We need the clear cover for a toy drone's left headlight, 100,000 a year. It also holds the lamp. Datum in mm: x left from the middle line, z up from the ground, y toward the tail.

It fits from inside into an oval opening 15 wide and 5.2 high at x 21.8, z 11.2, in a nose wall 1 thick. The opening widens outward by 1°. The nose's surface is curved: at that height y is -64.8 at x 14.3, -63.2 at x 21.8 and -60.8 at x 29.3. The lamp is a 3 mm LED on a line along y at x 21, z 11.2. Its collar, 3.8 across and 1 thick, starts at y -57.2, and its dome ends at y -62.4. The lens will be glued to both. It mustn't fall out forwards when the drone is dropped.

Light has to pass and the nose takes knocks, so this is a clear polycarbonate moulding.

The front is an oval plug, 0.08 mm smaller all round than the opening at y -63, for glue and easy fitting. Its face follows the nose's curve and stands 0.3 mm proud. Behind the wall a flange reaches 0.7 mm beyond the oval all round. It is 1 mm thick and follows the wall's inner face with 0.05 mm for glue. It can't pass the opening, so the lens stays in even if the glue fails.

A round socket at the back takes the LED. Its bore is 3.06 mm and its wall about 1.1 mm. The socket ends at y -58.2, where it meets the LED's collar, so the lamp finds its depth without a jig.

The part in build123d (millimetres):

```python
"""Left lens."""

import math
from functools import cache
from itertools import accumulate
from build123d import *

WALL = 1.0
DRAFT = 0.6
SIDE = 32.5
CROWN = [(66.3, 6), (66.0, 12.5), (64.8, 18.3), (60.6, 23.5), (54.5, 26.4), (44, 28.2), (25, 29.1), (0, 29.3)]  # (y, z) on the middle line
FLANK = [(59.8, 6), (59.5, 12.5), (58.4, 17.2), (55.3, 21.0), (50, 22.8), (41, 23.7), (23, 24.4), (0, 24.6)]  # (y, z) at the flank
LIGHT_X, LIGHT_Z, LIGHT_W, LIGHT_H = 21.8, 11.2, 15.0, 5.2
LED_D = 3.0
LED_X = 21.0
LED_Y = -57.2


def tan(degrees):
    return math.tan(math.radians(degrees))


def pin(d, z0, z1, at=(0, 0), draft=DRAFT):
    """A round boss or hole from its root at z0 to its end at z1, where it is d across."""
    way = Plane((*at, z0), z_dir=(0, 0, z1 - z0))
    return Solid.make_cone(d / 2 + abs(z1 - z0) * tan(draft), d / 2, abs(z1 - z0), way) if draft else Solid.make_cylinder(d / 2, abs(z1 - z0), way)


def body_row(x):
    """The body's half profile at x: it falls away from the middle line as a parabola."""
    return [Vector(*c) + (Vector(*f) - Vector(*c)) * (x / SIDE) ** 2 for c, f in zip(CROWN, FLANK)]


@cache
def skin(lift):
    """The crowned body above the seam, with its surface lifted outward."""
    whole = lambda row: row + [Vector(-p.X, p.Y) for p in row[-2::-1]]
    middle = whole(body_row(0))
    steps = [0, *accumulate((b - a).length for a, b in zip(middle, middle[1:]))]
    ends, sections = [Vector(-0.02, 1), Vector(-0.02, -1)], []
    for x in (-SIDE - 2, 0, SIDE + 2):
        points = whole(body_row(x))
        line = Edge.make_spline(points, ends, parameters=steps, scale=False)
        points = [p + line.tangent_at(p).cross(Vector(0, 0, lift)) for p in points]
        line = Edge.make_spline(points, ends, parameters=steps, scale=False)
        sections.append(Plane.YZ.offset(x) * Wire([line, Edge.make_line(points[-1], points[0])]))
    return Solid.make_loft(sections)


def light_oval(grow, y0, y1, draft):
    """The left headlight's oval along y; it widens toward the nose by draft."""
    with BuildPart() as oval:
        for y in (y0, y1):
            more = grow + (-63 - y) * tan(draft)
            with BuildSketch(Plane.XZ.offset(-y)), Locations((LIGHT_X, LIGHT_Z)):
                Ellipse(LIGHT_W / 2 + more, LIGHT_H / 2 + more)
        loft(ruled=True)
    return oval.part


@cache
def make_left_lens():
    with BuildPart() as lens:
        add((light_oval(-0.08, -55, -70, -0.5) & skin(0.3)) - skin(-WALL - 0.5))
        add((light_oval(0.7, -55, -70, 0.5) & skin(-WALL - 0.05)) - skin(-2 * WALL - 0.05))
        # Socket for a 3 mm LED
        add(Plane.XZ * pin(LED_D + 2.2, 62.1, -LED_Y + 1, (LED_X, LIGHT_Z)))
        add(Plane.XZ * pin(LED_D + 0.06, 55, -LED_Y + 5.25, (LED_X, LIGHT_Z), 0), mode=Mode.SUBTRACT)
    return lens.part


result = make_left_lens()
```
